This part passes the force of a shock absorber's coil spring into the lower mount. Heights are measured upward from the centre plane of a wire ring that supports it.

- Wire ring: 2.5 mm wire, 47.5 mm outside diameter as fitted, half sunk in the groove of a 45 mm flange, whose top is at height 2.5 mm. The ring must not be able to spring out in use.
- The part is fitted and removed over that flange, from below, with the spring slack. It can then be lifted 7 mm at most.
- Spring: ground end at height 15 mm, 57 mm inside, 80 mm outside, 11.5 mm wire; to be kept centred.
- Load: 6.7 kN, repeated.
- A rubber buffer inside it, 37 mm across, bulges to about 43 mm.
- Water must not collect in it. Spray and grit.
- Quantity: 10,000 a year.

A closed ring stays round under load, so the seat is a cone with a 45.3 mm hole that just passes the flange. Its underside is hollowed to sit on the wire, and a 2.5 mm skirt surrounds the wire ring with almost no play. The ring can only leave when the seat is lifted about 4 mm, within the 7 mm available.

The cone widens to 72 mm at the spring, with a 7 mm wall there. The load acts about 11 mm outside the wire ring and twists the section: 6,720 x 11 / 2π = 11.8 Nm. The section has about 2,260 mm⁴, with its centroid at height 7.6 mm, so that is about 39 MPa of tension at the seat face and 53 MPa of compression at the skirt's edge. The drain hole leaves a smaller section, which sees about 64 MPa of tension and 120 MPa of compression. Its notch raises that locally, perhaps past the yield point of A380, about 160 MPa, so a test must confirm that the seat lasts.

Die-cast A380 suits this shape at 10,000 a year. Eight ribs inside the cone rise 3 mm above the seat face, and their tips centre the coil with about 0.5 mm a side. Ribs and drain hole have 3° of draft, and nothing is undercut.

The drain hole is 4 mm wide on a 24.5 mm radius, so that it cuts into the bore and through the skirt and lets the water out past the wire ring, with nearly 3 mm free beside the wire. A 2.5 mm hole on a 27 mm radius would spare the skirt, but it would open inside only at height 8.2 mm: water would stand 5.7 mm deep on the flange, and grit would block the 0.15 mm gap round it. The skirt is open for only 4 mm at the hole, too little for the wire ring to spring out.

CAD program (FreeCAD, mm):

```python
"""Spring seat."""

from math import copysign, radians, sqrt, tan

import FreeCAD as App
import Part
from FreeCAD import Vector

FLANGE_D = 45
SEAT_Z, SEAT_WIRE = 45, 2.5  # wire ring DIN 7993 A45 in a round groove of the flange
SPRING_Z = 60
SPIGOT_D, SPIGOT_H = 56, 3  # centres the spring
SEAT_D, SEAT_FOOT_D, SEAT_SKIRT, SEAT_H, SEAT_WALL = 72, 52, 2.5, SPRING_Z - SEAT_Z, 7
SEAT_HOLE, SEAT_RIBS, RIB_W, RIB_R, CAST_DRAFT = FLANGE_D + 0.3, 8, 3.5, 24, 3
SEAT = [(SEAT_FOOT_D - 2, -SEAT_SKIRT), (SEAT_FOOT_D, 1 - SEAT_SKIRT, 1.3), (SEAT_D, SEAT_H - 2.5), (SEAT_D, SEAT_H)]
SEAT_INSIDE = [(SEAT_HOLE, 0), (SEAT_HOLE + 0.4, 3.5), (SEAT_HOLE + 2, 5.5, -3.5), (SEAT_D - 2 * SEAT_WALL, SEAT_H)]  # it passes over the flange
SEAT_RECESS = [(FLANGE_D + SEAT_WIRE + 0.5, -SEAT_SKIRT), (FLANGE_D + SEAT_WIRE + 0.1, 0), (FLANGE_D + 0.1, SEAT_WIRE / 2, SEAT_WIRE / 2)]  # shuts the wire ring in
DRAIN_D, DRAIN_R, DRAIN_ANGLE = 4, 24.5, 205  # cuts into the bore and through the skirt, to empty the cone down to the flange

ORIGIN, Z_AXIS = Vector(0, 0, 0), Vector(0, 0, 1)


def half(profile):
    """The section between a profile and the Z axis."""
    first = start = Vector(0, 0, profile[0][1])
    edges = []
    for d, z, *radius in profile:
        end = Vector(d / 2, 0, z)
        if radius:
            # a positive radius bulges away from the axis
            chord = end - start
            sag = abs(radius[0]) - sqrt(radius[0] ** 2 - (chord.Length / 2) ** 2)
            side = Vector(chord.z, 0, -chord.x) * (copysign(sag, radius[0]) / chord.Length)
            edges.append(Part.Arc(start, (start + end) * 0.5 + side, end).toShape())
        else:
            edges.append(Part.LineSegment(start, end).toShape())
        start = end
    last = Vector(0, 0, profile[-1][1])
    edges.append(Part.LineSegment(start, last).toShape())
    edges.append(Part.LineSegment(last, first).toShape())
    return Part.Face(Part.Wire(edges))


def turned(profile):
    """The solid of revolution of a profile about the Z axis."""
    return half(profile).revolve(ORIGIN, Z_AXIS, 360)


def rib_section(z, radius):
    """The outline of a rib at a height, with its corner radius."""
    x = (RIB_R + SPIGOT_D / 2) / 2
    dx = (SPIGOT_D / 2 - RIB_R + 2 * SEAT_H * lean) / 2 - 1.5
    dy = (RIB_W + 1) / 2 - 1.5
    core = Part.makePolygon([
        Vector(x - dx, -dy, z),
        Vector(x + dx, -dy, z),
        Vector(x + dx, dy, z),
        Vector(x - dx, dy, z),
        Vector(x - dx, -dy, z),
    ])
    return core.makeOffset2D(radius)


lean = tan(radians(CAST_DRAFT))
seat = turned(SEAT).cut(turned(SEAT_INSIDE))

# ribs, whose tips centre the spring
rib_h = SEAT_H + SPIGOT_H - 1
rib = Part.makeLoft([rib_section(1, 1.5), rib_section(1 + rib_h, 1.5 - rib_h * lean)], True, True)
envelope = Part.makeCone(SEAT_FOOT_D / 2, SEAT_D / 2, rib_h, Vector(0, 0, 1))
ribs = [rib.rotated(ORIGIN, Z_AXIS, i * 360 / SEAT_RIBS).common(envelope) for i in range(SEAT_RIBS)]
seat = seat.fuse(ribs).removeSplitter().cut(turned(SEAT_RECESS))

drain_h = SEAT_H + SEAT_SKIRT
drain = Part.makeCone(DRAIN_D / 2, DRAIN_D / 2 + drain_h * lean, drain_h, Vector(DRAIN_R, 0, -SEAT_SKIRT))
drain = drain.rotated(ORIGIN, Z_AXIS, DRAIN_ANGLE)

result = seat.cut(drain).removeSplitter()
Part.show(result)
```
